In a toy's gearbox this wheel turns the drive through a right angle and passes it on to a spur wheel. Datum: its own pin, with z = 0 at the motor shaft's axis, in mm.

1. Pin: steel, 2 diameter.
2. Motor pinion: acetal, 9 teeth, module 0.5, 20 degrees, shift 0.4, tip radius 2.9. It lies across the pin's direction, from radius 3.4 to 8.3. Reduction 29:9.
3. Driven wheel: acetal, 30 teeth, module 0.5, shift -0.4, axis 9.75 away, from z -2 to 0.5. Reduction 30:9.
4. Another gear turns below z -3.4 and comes within 7.2 of the pin.
5. Housing faces: z 4.45 and z -6.8 round the pin; a rib at z 4.55 behind the rim, 7.05 from the pin on the motor pinion's side, stops the rim in a fall.
6. Torque: 5.3 mN m at stall. The mesh pushes the wheel toward +z and tilts it.
7. Greased; must stay in mesh in a 0.8 m fall.
8. Yearly need: 100,000.

Both mating gears are acetal, so this one is nylon. Crown teeth, spur pinion and bore are one injection moulding, which keeps them in line.

The 29 crown teeth are only 1 mm long, from radius 7.05 to 8.05. Further in than 6.8 mm the motor pinion would roll below its base circle, where it has no involute to offer.

The nine-tooth spur pinion runs from z -2.6 to 1.3 and overlaps the driven wheel at both sides.

Tilt is the main risk, because the push acts at the rim. The bore is therefore 11 mm long, carried on by a 3.6 mm sleeve beyond the spur teeth. With 0.1 mm of clearance on the pin, the tilt stays small. The back stands 0.05 mm from its housing face, so the push can hardly open the mesh. The other end has 0.2 mm.

A dish 0.4 mm deep in the back takes the gates, so none stands out on the thrust face.

The part in FreeCAD (millimetres):

```python
"""Crown gear."""

import math

import FreeCAD as App
import Part
from FreeCAD import Vector

DRAFT = 1.0
RIB_DRAFT = 0.6
LEAD = 0.3  # lead-in chamfers
MODULE, PRESSURE, SHIFT, BACKLASH = 0.5, 20, 0.4, 0.12
PINION_ADDENDUM = 0.75
MOTOR_TEETH = 9
CROWN_TEETH = 29
PINION_TEETH = 9
CROWN_IN, CROWN_OUT, CROWN_TIP, CROWN_ROOT, CROWN_BACK = 7.05, 8.05, 1.95, 3, 4.4
CROWN_NECK, CROWN_PINION_END, CROWN_END, CROWN_NECK_D, CROWN_SLEEVE, CROWN_BORE = 1.3, -2.6, -6.6, 5.8, 3.6, 2.1
GEAR_BOSS = 4.4
GEAR_DISH = 0.4


def polar(radius, angle, z=0):
    return Vector(radius * math.cos(math.radians(angle)), radius * math.sin(math.radians(angle)), z)


def slope(angle):
    return math.tan(math.radians(angle))


def post(d, base, tip, draft=DRAFT):
    height = abs(tip - base)
    way = 1 if tip > base else -1
    return Part.makeCone(d / 2, d / 2 - height * slope(draft), height, Vector(0, 0, base), Vector(0, 0, way))


def turned(profile):
    """A (radius, z) profile revolved about Z."""
    points = [Vector(r, 0, z) for r, z in profile]
    face = Part.Face(Part.makePolygon(points + points[:1]))
    return face.revolve(Vector(0, 0, 0), Vector(0, 0, 1), 360)


def bore(d, mouth, floor):
    """A hole with a lead-in at its mouth."""
    way = 1 if floor > mouth else -1
    r = d / 2
    return turned([(0, mouth), (r + LEAD, mouth), (r, mouth + way * LEAD), (r, floor), (0, floor)])


def tooth_half_angle(teeth, shift, r):
    """Half the angle, in degrees, that an involute tooth takes up at radius r."""
    pitch = MODULE * teeth / 2
    base = pitch * math.cos(math.radians(PRESSURE))
    there = math.acos(base / max(r, base))
    thickness = MODULE * (math.pi / 2 + 2 * shift * slope(PRESSURE)) - BACKLASH / 2
    return math.degrees(thickness / 2 / pitch + slope(PRESSURE) - math.radians(PRESSURE) - math.tan(there) + there)


def gear_radii(teeth, shift, addendum=1):
    """Root and tip radius."""
    line = MODULE * (teeth / 2 + shift)
    return line - 1.25 * MODULE, line + MODULE * addendum


def spur(teeth, shift, z0, z1, addendum=1):
    """Involute teeth from z0 to z1, the first one on +X; the roots are fully rounded below the base circle."""
    root, tip = gear_radii(teeth, shift, addendum)
    start = MODULE * teeth / 2 * math.cos(math.radians(PRESSURE))
    middle = (start + tip) / 2

    def at(r, side, n):
        return polar(r, n * 360 / teeth + side * tooth_half_angle(teeth, shift, r), z0)

    edges = []
    for k in range(teeth):
        edges += [
            Part.Arc(at(start, -1, k), at(middle, -1, k), at(tip, -1, k)).toShape(),
            Part.LineSegment(at(tip, -1, k), at(tip, 1, k)).toShape(),
            Part.Arc(at(tip, 1, k), at(middle, 1, k), at(start, 1, k)).toShape(),
            Part.Arc(at(start, 1, k), at(root, 0, k + 0.5), at(start, -1, k + 1)).toShape(),
        ]
    return Part.Face(Part.Wire(edges)).extrude(Vector(0, 0, z1 - z0))


def dish(hub, rim, face, deep):
    """A recess in the side of a wheel, between hub and rim. It sinks the gates below the thrust face."""
    return turned([(hub, face), (rim, face), (rim - 0.2, face - deep), (hub + 0.2, face - deep)])


CROWN_DISH = (GEAR_BOSS / 2 + 0.6, CROWN_IN - 1.4)


def crown_tooth():
    """At each radius the crown gear is the rack that the motor's pinion rolls on there."""
    sections = []
    for r in (CROWN_IN, CROWN_OUT):
        roll = r * MOTOR_TEETH / CROWN_TEETH
        flank = math.tan(math.acos(MODULE * MOTOR_TEETH / 2 * math.cos(math.radians(PRESSURE)) / roll))
        half = math.radians(180 / MOTOR_TEETH - tooth_half_angle(MOTOR_TEETH, SHIFT, roll)) * roll - BACKLASH / 2
        points = [
            Vector(r, side * (half + (z - roll) * flank), z)
            for side, z in ((-1, CROWN_ROOT), (-1, CROWN_TIP), (1, CROWN_TIP), (1, CROWN_ROOT))
        ]
        sections.append(Part.makePolygon(points + points[:1]))
    return Part.makeLoft(sections, True, True)


tooth, rim = crown_tooth(), CROWN_OUT + 0.1
gear = post(2 * rim, CROWN_BACK, CROWN_ROOT)
gear = gear.cut(dish(*CROWN_DISH, CROWN_BACK, GEAR_DISH))
teeth = [tooth.rotated(Vector(0, 0, 0), Vector(0, 0, 1), k * 360 / CROWN_TEETH) for k in range(CROWN_TEETH)]
gear = gear.multiFuse(teeth + [
    post(CROWN_NECK_D, CROWN_ROOT, CROWN_NECK),
    spur(PINION_TEETH, SHIFT, CROWN_PINION_END, CROWN_NECK, PINION_ADDENDUM),
    post(CROWN_SLEEVE, CROWN_PINION_END, CROWN_END, draft=RIB_DRAFT),  # a long bore keeps it from tilting
]).removeSplitter()
gear = gear.cut(bore(CROWN_BORE, CROWN_BACK, CROWN_END))

result = gear.removeSplitter()
Part.show(result)
```
